Two sills on the cabinet floor of a laser cutter carry its guide frame and its bed lift. We need 800 a year. Measure from the cabinet's front and the floor's upper face; the floor is flat from 5 to 695 mm.

On each sill stand two posts, 30 x 30 mm, centred at 55 and 595 mm, and two lift-screw bearings, at 105 and 405 mm. A bearing's foot is 54 mm long and 28 mm wide. Its M4 screws sit 22 mm before and behind the lift screw and reach 5 mm into the sill. The two rows of lift screws must end up 735 mm apart. A guard plate stands against the sill's outer side, 20 mm from the screws' line. Pulleys above limit the sill to 27 mm in height.

If the bed jams on one side, the lift motor can press with 2π x 0.3 x 1.2 / 0.003 = 750 N, nearly all of it on one sill.

The sill has to stiffen a thin floor and hold threads, within 27 mm of height. A 40 x 20 x 4 mm S235 tube, sawn to 666 mm, does both without any forming.

Its 4 mm wall gives an M4 screw 4 / 0.7 = 5.7 turns, so no nuts are needed inside a tube nobody can reach into. The model's 5 mm corners leave a flat 30 mm wide on top, but cold-formed tube with this wall has corners of about 8 mm, which leave 24 mm. The 28 mm bearing feet still stand firmly on that, with their screws on its midline. Under the outer edges of the 30 mm posts a gap of 0.6 mm remains, which the weld fills.

In the worst jam one sill takes 750 N. Even without help from the floor, and with all of it at mid-length, the tube bends 750 x 666³ / (48 x 210,000 x 18,600) = 1.2 mm, reckoned with the 8 mm corners.

Welding pulls the tubes out of line. The four holes in each are therefore drilled and tapped afterwards, both sills in one jig, which sets the 735 mm between the screws. The threads are masked for the powder coat.

The model, in FreeCAD:

```python
"""Floor sill. y runs from the cabinet's front; z = 0 is the tube's mid-height, 10 mm above the floor's upper face."""

import FreeCAD as App
import Part
from FreeCAD import Vector

FRAME_WALL = 4
SILL_SECTION, SILL_Y = (40, 20), (24, 690)
HOUSING_SCREWS = 44
LIFT_Y = (105, 405)


def pair(span, mid=0):
    return [mid - span / 2, mid + span / 2]


def rounded_bar(width, height, radius, start, end):
    """Bar along y, centred on the y axis, with its long edges rounded."""
    bar = Part.makeBox(width, end - start, height, Vector(-width / 2, start, -height / 2))
    long_edges = [e for e in bar.Edges if e.BoundBox.YLength > (end - start) / 2]
    return bar.makeFillet(radius, long_edges)


def drill(shape, points, d, start, end):
    """Drills holes along z at points in x, y."""
    return shape.cut([Part.makeCylinder(d / 2, end - start, Vector(x, y, start)) for x, y in points])


def box_section(width, height, wall):
    return {"w": width, "h": height, "wall": wall, "r": wall + 1}


def box_tube(section, start, end):
    width, height, wall, corner = section.values()
    outer = rounded_bar(width, height, corner, start, end)
    inner = rounded_bar(width - 2 * wall, height - 2 * wall, corner - wall, start, end)
    return outer.cut(inner)


SILL_TUBE = box_section(*SILL_SECTION, FRAME_WALL)
LIFT_HOUSING_HOLES = [(0, v) for y in LIFT_Y for v in pair(HOUSING_SCREWS, y)]

part = box_tube(SILL_TUBE, *SILL_Y)
part = drill(part, LIFT_HOUSING_HOLES, 4, 0, SILL_SECTION[1])

result = part
Part.show(result)
```
